A walking exoskeleton's thigh changes length by one tube sliding in another. This is the outer, fixed one, beside the knee drive. The same part should serve both legs; 160 are needed a year.

Heights are above the knee axis.

- Lower socket: 25 mm bore, from 77.5 mm to its mouth at 100 mm.
- Support ring: 28.1 mm bore, centred at 185 mm, with an M5 screw entering from the outboard side.
- Clamp collar: 28.05 mm bore, gripping from 205 to 225 mm. Its upper half, from 225 to 245 mm, grips the inner tube itself and so locks the length. An M5 guide screw passes from the front at 215 mm into the inner tube's groove.
- Inner tube: 21.9 mm outside. Its lower end stands anywhere from 80 to 190 mm.
- A magnet inside the inner tube must be sensed from outside.
- Load: 100 N m of fore-and-aft bending.

The magnet rules out ordinary steel, and the bending asks for a strong alloy, so this is drawn 7075-T6 tube. It is sawn, turned over the whole outside, reamed, drilled, tapped and hard-anodised. The tube is bought thicker than 28 mm, because a drawn outside varies by about 0.1 mm either way and the collar's bore leaves only 0.05 mm.

The outside stays at 28 mm from 100 to 225 mm, where ring and collar hold it. The bore is 22 mm throughout, so the inner tube can go down to 80 mm. With that 3 mm wall, 100 N m gives 75 MPa.

The lowest 22 mm is turned to 24.9 mm, which leaves 0.1 mm for adhesive in the socket. The step lands on the socket's mouth and sets the height. The wall there is only 1.45 mm. That is acceptable because socket and ring, 96 mm apart, share the moment as about 1 kN each.

M5 threads go through both side walls at 185 mm, so the outboard screw finds one on either leg. A 5.5 mm hole at the front passes the guide screw freely.

The part in build123d (millimetres):

```python
"""Thigh sleeve."""

from build123d import *

CUT = Mode.SUBTRACT
CLEAR = {3: 3.4, 4: 4.5, 5: 5.5, 6: 6.6}
BOND = 0.1
TUBE_D = {"thigh": 22, "shank": 20}
SLEEVE_D = {"thigh": 28, "shank": 26}
THIGH_SLEEVE = (78, 225)
SLEEVE_SPIGOT = (25, 100)
COLLAR_SCREW = 10
STAY_BOLT = (-24, 185)


def plane(axis, level=0.0):
    """The sketch plane across an axis: (y, z) across x, (x, z) across y, (x, y) across z."""
    return {"x": Plane.YZ.offset(level), "y": Plane.XZ.offset(-level), "z": Plane.XY.offset(level)}[axis]


def unit(axis):
    """The direction of "x", "-y" and so on."""
    return Vector(*(float(name == axis[-1]) for name in "xyz")) * (-1 if axis[0] == "-" else 1)


def disc(d, at=(0, 0)):
    return Pos(*at) * Face(Wire.make_circle(d / 2))


def holes(axis, start, end, d, spots=((0, 0),), mode=CUT):
    extrude([plane(axis, min(start, end)) * disc(d, spot) for spot in spots], abs(end - start), dir=unit(axis), mode=mode)


def bosses(axis, start, end, d, spots=((0, 0),)):
    holes(axis, start, end, d, spots, Mode.ADD)


(bottom, top), (spigot, shoulder), d = THIGH_SLEEVE, SLEEVE_SPIGOT, SLEEVE_D["thigh"]
with BuildPart() as sleeve:
    bosses("z", shoulder, top, d)
    bosses("z", bottom, shoulder, spigot - BOND)
    holes("z", bottom, top, TUBE_D["thigh"])
    holes("y", -d, 0, CLEAR[5], [(0, top - COLLAR_SCREW)])
    holes("x", -d, d, 5, [(0, STAY_BOLT[1])])

result = sleeve.part
```
